This piece closes the face of a keypad lock against damp cloths and dust, and is what the user presses. Measure from the knob's axis on the floor of the housing's recess, x toward the lamps.

- Recess: 0.3 mm deep, x = −10.8 to 120.1, y = ±13.1, ends bowed to 72 mm radius, corners 1.3 mm. The surface should end flush.
- Knob collar, 11.8 mm across, turns at the origin.
- Twelve switch buttons, 2.5 mm across, at x = 38 to 98 in steps of 12 and y = ±6. Their tops stand 0.3 mm above the floor and move 0.2 mm under 1.6 N.
- Lens tips, 2.8 mm across, at (110.7, ±6.6) and (112, 0). Their shoulders, 4.2 mm across, lie flush with the floor, and this piece holds them in and seals them.
- Total key force 1.5 to 7 N. Digits and the two command keys must differ to the touch.
- 30,000 a year.

One unbroken film seals all twelve keys, so the keys are embossed in it, not cut out. I use polycarbonate, 0.254 mm thick; with 0.05 mm of adhesive it fills the 0.3 mm recess. It is warm formed over a plate, then cut out.

Each key is 10 mm square, which leaves 2 mm of flat film between neighbours. Its field is raised 0.3 mm, so the underside lies within the adhesive's 0.05 mm of the button and hardly any travel is lost. I estimate 2 N to dent the film, 3.6 N with the switch.

The ten digits have a rim raised 0.4 mm round the field, and the four outer ones a clipped corner. The command keys are plain pillows, so a finger can tell them apart. The 12.2 mm hole clears the turning collar by 0.2 mm all round, and 3 mm holes pass the lens tips and leave 0.6 mm of film all round to stick to their shoulders.

The part in CadQuery (millimetres):

```python
"""Keypad overlay."""

import cadquery as cq

END_R = 72
FILM, RECESS, FILM_HOLE, FILM_R = 0.254, 0.3, 12.2, 1.2  # stock 10 mil film; its 0.05 adhesive stops 1 short of each key
FILM_LEFT, FILM_RIGHT, FILM_HALF = -10.7, 120, 13
KEY, KEY_PITCH, KEY_X, KEY_CLIP = 10, 12, 38, 3.6
KEY_RIM, KEY_FIELD, KEY_SLOPE = 0.4, RECESS, 55  # the embossed field lies on the switch's button
KEYS = [(KEY_X + KEY_PITCH * column, row * KEY_PITCH / 2) for row in (1, -1) for column in range(6)]
LAMPS = [(110.7, 6.6), (112, 0), (110.7, -6.6)]
LAMP_D = 3


def outline(left, right, half):
    """An oblong with bowed ends."""
    bow = half**2 / (2 * END_R)
    return (
        cq.Workplane("XY")
        .moveTo(left + bow, -half)
        .lineTo(right - bow, -half)
        .threePointArc((right, 0), (right - bow, half))
        .lineTo(left + bow, half)
        .threePointArc((left, 0), (left + bow, -half))
        .close()
    )


def key_relief(z):
    """The embossed keys on a surface at z: digits with a raised rim, command keys as plain pillows."""
    keys = cq.Workplane("XY")
    for x, y in KEYS:
        column = (x - KEY_X) // KEY_PITCH
        profile = cq.Sketch().rect(KEY, KEY)
        if column in (0, 4):
            corner = ("<X" if column == 0 else ">X") + " and " + (">Y" if y > 0 else "<Y")
            profile = profile.vertices(corner).chamfer(KEY_CLIP).reset()
        profile = profile.vertices().fillet(1.6).reset()
        key = (
            cq.Workplane("XY", origin=(x, y, z))
            .placeSketch(profile)
            .extrude(KEY_RIM if column < 5 else KEY_FIELD, taper=KEY_SLOPE)
        )
        if column < 5:
            field = cq.Sketch().face(profile.wires().val().offset2D(-1.15)[0])
            key = key.cut(
                cq.Workplane("XY", origin=(x, y, z + KEY_RIM))
                .placeSketch(field)
                .extrude(KEY_FIELD - KEY_RIM, taper=KEY_SLOPE)
            )
        keys = keys.add(key)
    return keys


overlay = (
    outline(FILM_LEFT, FILM_RIGHT, FILM_HALF)
    .extrude(FILM)
    .edges("|Z")
    .fillet(FILM_R)
    .pushPoints([(0, 0)])
    .circle(FILM_HOLE / 2)
    .pushPoints(LAMPS)
    .circle(LAMP_D / 2)
    .cutThruAll()
)
overlay = overlay.union(key_relief(FILM)).cut(key_relief(0))

result = overlay
```
